A benchtop laboratory instrument stands on a folded sheet pan. This part carries one corner of it.

- The pan's upper face must sit 25 mm above the bench. Its sheet is 1.5 mm thick.
- An M4 stud points down from the pan and stands 8.5 mm out of the underside.
- Two rims are bent down at the corner, with an inside bend radius of 1.5 mm. Their inner faces are 8 mm from the stud's axis.
- A rubber pad, 12 mm across and 1.5 mm thick, is stuck underneath and needs a flat face.
- Load: up to 230 N, if the whole instrument and a leaning hand rest on one corner.
- Solvent drips may reach it.
- 160 a year.

The height is fixed: 25 less 1.5 of sheet and 1.5 of pad leaves 22 mm.

I turn the foot from 14 mm aluminium bar, which leaves 1 mm to each rim. Stress is no issue: 230 N over the 104 mm² of its upper face is 2.2 MPa.

Both ends get a 0.8 mm chamfer. At the top it matters. The pan's bend starts 6.5 mm from the stud's axis, and a sharp edge at 7 mm would ride on the bend and tilt the foot. The chamfer brings the flat in to 6.2 mm. At the bottom, 12.4 mm of flat remains for the 12 mm pad.

The M4 thread is 10 mm deep in a 12 mm drilling, so the 8.5 mm stud can't bottom before the foot seats. Powder coat protects the outside.

CAD program (OpenSCAD, mm):

```openscad
// Foot.

$fn = 96;

M4_D = 4;
M4_CORE = 3.3;
DRILL_POINT = 140;
LEAD_IN = 0.3;
SHEET = 1.5;
BASE_TOP = 25;
FOOT_PAD_H = 1.5;
FOOT_D = 14;
FOOT_H = BASE_TOP - SHEET - FOOT_PAD_H;
FOOT_EDGE = 0.8;
FOOT_TAP = 10;
FOOT_DRILL = 12;
eps = 0.01;

// A blind tapped hole below z = 0, with a lead-in and the drill's point.
module tapped_hole(d, core_d, tap, drill, angle = DRILL_POINT) {
    major = d / 2;
    core = core_d / 2;
    point = core / tan(angle / 2);
    rotate_extrude()
        polygon([
            [0, eps],
            [major + LEAD_IN + eps, eps],
            [major, -LEAD_IN],
            [major, -tap],
            [core, -tap],
            [core, -drill],
            [0, -drill - point]
        ]);
}

// A round bar below z = 0, chamfered at both ends.
module chamfered_bar(d, h, edge) {
    r = d / 2;
    rotate_extrude()
        polygon([
            [0, 0],
            [r - edge, 0],
            [r, -edge],
            [r, -h + edge],
            [r - edge, -h],
            [0, -h]
        ]);
}

module foot() {
    difference() {
        chamfered_bar(FOOT_D, FOOT_H, FOOT_EDGE);
        tapped_hole(M4_D, M4_CORE, FOOT_TAP, FOOT_DRILL);
    }
}

foot();
```
